Inside a sealed thyristor, the gate current has to get from a central contact ring to a terminal in the ceramic wall.

Zero height is the top of the contact ring, which spans radii 22 to 25 mm. A spring stack presses your part onto it, inside a groove from radius 20 to 27 mm. From there twelve slots in the copper pole lead outwards, 30° apart and 3.5 mm wide, as far as radius 42 mm. They leave free height from -1.7 to +1.0 mm. An insulating sleeve 0.25 mm thick goes round whatever runs in each slot. The terminal's lip begins at radius 46 mm, with its underside at +2.5 mm. The ceramic begins at 49 mm, and a rubber rim below reaches up to -0.75 mm.

Pulses are 4 kA for about 5 µs. Temperatures swing by 100 K. Quantity: 5,000 yearly.

All twelve paths come as one spider, stamped from 0.35 mm half-hard copper, so there is a single loose part and no weld at the contact ring. Its hub spans radii 21 to 26 mm and covers the ring with 1 mm to spare on each side.

The spokes are 2.5 mm wide. With sleeving they are 3 mm, which leaves 0.25 mm on each side in the slots. Their total section is 12 × 2.5 × 0.35 = 10.5 mm². A 5 µs pulse at 381 A/mm² warms them by less than 0.01 K.

Between radii 43.2 and 45.2 mm each spoke is cranked up by 2.15 mm to meet the lip from below. The crank also bends when the spoke grows, about 24.5 mm × 17 ppm/K × 100 K = 0.04 mm, and so spares the weld. The tips end at 48 mm, 2 mm under the lip, and stay bare for welding.

The model, in CadQuery:

```python
"""Gate lead."""

import math

import cadquery as cq

HEIGHT = 26
ANODE_H = 9.5
GROOVE_R = 23.5
SPOKES = 12
WAFER_T = 0.5
ANODE_BUFFER_T = 2
CONTACT_H = 4.5
LEAD_T, LEAD_W, SPOKE_W, SPOKE_R = 0.35, 5, 2.5, 48
CRANK_R, CRANK_W = 44.2, 2  # a crank in each spoke takes up its growth with heat
BEND_R = 1.25
BOARD_Z = 19
WAFER_Z = ANODE_H + ANODE_BUFFER_T
BUFFER_Z = WAFER_Z + WAFER_T
LEAD_Z = BUFFER_Z + CONTACT_H


def pressed(profile):
    """A round pressing of even thickness."""
    return cq.Workplane("XZ").placeSketch(profile).revolve(360, (0, 0, 0), (0, 1, 0))


def spider(tip_r):
    base = cq.Workplane("XY", origin=(0, 0, -HEIGHT))
    spokes = (
        base.polarArray((tip_r + GROOVE_R) / 2, 0, 360, SPOKES)
        .rect(tip_r - GROOVE_R, SPOKE_W)
        .extrude(2 * HEIGHT)
    )
    return (
        base.circle(GROOVE_R + LEAD_W / 2)
        .extrude(2 * HEIGHT)
        .union(spokes)
        .edges("|Z")
        .fillet(0.5)
        .cut(base.circle(GROOVE_R - LEAD_W / 2).extrude(2 * HEIGHT))
    )


def lead_profile(inner_r, outer_r):
    """Section of the gate lead's sheet, cranked from the contact ring up to the terminal's lip."""
    top = BOARD_Z - LEAD_Z
    start, end = CRANK_R - CRANK_W / 2, CRANK_R + CRANK_W / 2
    shift = LEAD_T / 2 * math.tan(math.atan2(top - LEAD_T, CRANK_W) / 2)
    under = [(start + shift, 0), (end + shift, top - LEAD_T)]
    over = [(end - shift, top), (start - shift, LEAD_T)]
    profile = cq.Sketch().polygon(
        [(inner_r, 0), *under, (outer_r, top - LEAD_T), (outer_r, top), *over, (inner_r, LEAD_T), (inner_r, 0)]
    )
    outside, inside = BEND_R + LEAD_T / 2, BEND_R - LEAD_T / 2
    for (x, z), radius in zip(under + over, (outside, inside, outside, inside)):
        profile = profile.reset().vertices(cq.selectors.NearestToPointSelector((x, z, 0))).fillet(radius)
    return profile.reset()


result = pressed(lead_profile(LEAD_W, SPOKE_R + 1)).intersect(spider(SPOKE_R))
```
